A drone's camera sits in a ball that tilts about x in a yoke, and this is the half that holds the tilt motor; 100 a year. From the ball's centre, with the view toward −y, the other half meets it at x = 0 with 2.9 mm tapping screws at y = 16, z = ±15 mm; the motor's 28 mm rotor has its face at x = 13.5, with M2.5 threads at y = ±8 and a central 5 mm socket; the centred camera module measures 19 x 14 x 19 mm in x, y and z, its 14 mm lens reaching y = −28, behind a 22 x 2 mm glass window. The ball tilts from 25° up to 90° down. The yoke leaves 33 mm above the centre, the motor gives only 0.02 N m, and spray must stay out.

With so little torque the ball has to be light and compact, and with 100 a year no mould pays. The shell is printed in PA12 with 2 mm walls round the camera, and painted to seal its pores. Round the motor's recess it is solid, 6 to 12 mm thick: some 13 g, over half of the shell. This ring lies evenly about the tilt axis, so its weight doesn't load the motor, but hollowing it from the camera's side to 2 mm walls would save about 6 g.

Its outside is a sphere of 30 mm radius, which turns 3 mm under the yoke, with a 28 mm barrel forward for the lens. The barrel reaches y = −34, but at 25° up its rim stands only 27 mm above the centre, so it clears the yoke too. The side is cut flat at x = 22, and a 29 mm recess takes the motor. A 2 mm web at its floor carries the rotor's two screws and lets the lead through.

Inside, ribs hold the module with 0.1 mm of play a side. The window lies in a groove behind an 18 mm opening, so closing the ball traps it. At the seam a lip, 1.2 mm thick, reaches 2 mm into the other half; it aligns the two and backs the sealant. Two posts with 2.3 mm pilot holes take the tapping screws. Silicone sealant also goes round the window's edge, between the rotor's face and the web, and on the posts' ends, or spray would creep in past the glass, through the web's holes and along the screws.

The model, in CadQuery:

```python
"""Motor shell."""

import cadquery as cq

CLEAR = {2.5: 2.9, 3: 3.4, 4: 4.5, 5: 5.5}  # ISO 273 medium clearance holes
TAPPING_PILOT = 2.3
BALL_R, BALL_WALL, BALL_SIDE = 30, 2, 22
BARREL_D, BARREL_END, WINDOW_D, WINDOW_T = 28, 34, 22, 2
GIMBAL_D = 28
GIMBAL_SCREW = 8
GIMBAL_BORE = 5
TILT_X = 13.5  # the tilt rotor's face
SHELL_LIP = (1.2, 2)  # inside the seam, which is sealed: thickness, length
MODULE_SIZE = (19, 14, 19)
SHELL_SCREWS = [(16, -15), (16, 15)]  # y, z


def rod(x, d, length, points=((0, 0),)):
    """Along X from x, at each of a list of (y, z) points."""
    return cq.Workplane("YZ", origin=(x, 0, 0)).pushPoints(points).circle(d / 2).extrude(length)


def slab(x):
    """From the seam out to x, wider than the ball."""
    return cq.Workplane("XY").box(x, 3 * BALL_R, 3 * BALL_R, centered=(False, True, True))


(width, depth, height), lip = MODULE_SIZE, 2 * (BALL_R - BALL_WALL) - 0.6

cavity = (
    cq.Workplane("XY")
    .sphere(BALL_R - BALL_WALL, direct=(1, 0, 0))
    .intersect(slab(TILT_X - BALL_WALL))
    .cut(rod(0, 8, BALL_R, SHELL_SCREWS))
    .cut(cq.Workplane("YZ").rarray(1, height, 1, 2).rect(depth + 4, 4).extrude(BALL_R))
)

seam = (
    rod(0, 2 * BALL_R - BALL_WALL, SHELL_LIP[1])
    .union(rod(0, lip, -SHELL_LIP[1]))
    .cut(rod(-SHELL_LIP[1], lip - 2 * SHELL_LIP[0], 2 * SHELL_LIP[1]))
)

shell = (
    cq.Workplane("XY")
    .sphere(BALL_R, direct=(1, 0, 0))
    .union(cq.Workplane("XZ").circle(BARREL_D / 2).extrude(BARREL_END))
    .intersect(slab(BALL_SIDE))
    .cut(cavity)
    .union(seam)
    .cut(cq.Workplane("XY").box(width + 0.2, depth + 0.2, height + 0.2))
)

# barrel opening and window seat
shell = shell.cut(
    cq.Workplane("XZ", origin=(0, -BALL_R / 2, 0)).circle((WINDOW_D - 4) / 2).extrude(BALL_R)
).cut(
    cq.Workplane("XZ", origin=(0, 2 - BARREL_END, 0))
    .circle((WINDOW_D + 0.3) / 2)
    .extrude(-(WINDOW_T + 0.2))
)

# gimbal recess, bore and screws, then the shell screws
shell = (
    shell.cut(rod(TILT_X, GIMBAL_D + 1, BALL_R))
    .cut(rod(width / 2, GIMBAL_BORE, BALL_R))
    .cut(rod(width / 2, CLEAR[2.5], BALL_R, [(-GIMBAL_SCREW, 0), (GIMBAL_SCREW, 0)]))
    .cut(rod(0, TAPPING_PILOT, 9, SHELL_SCREWS))
)

result = shell
```
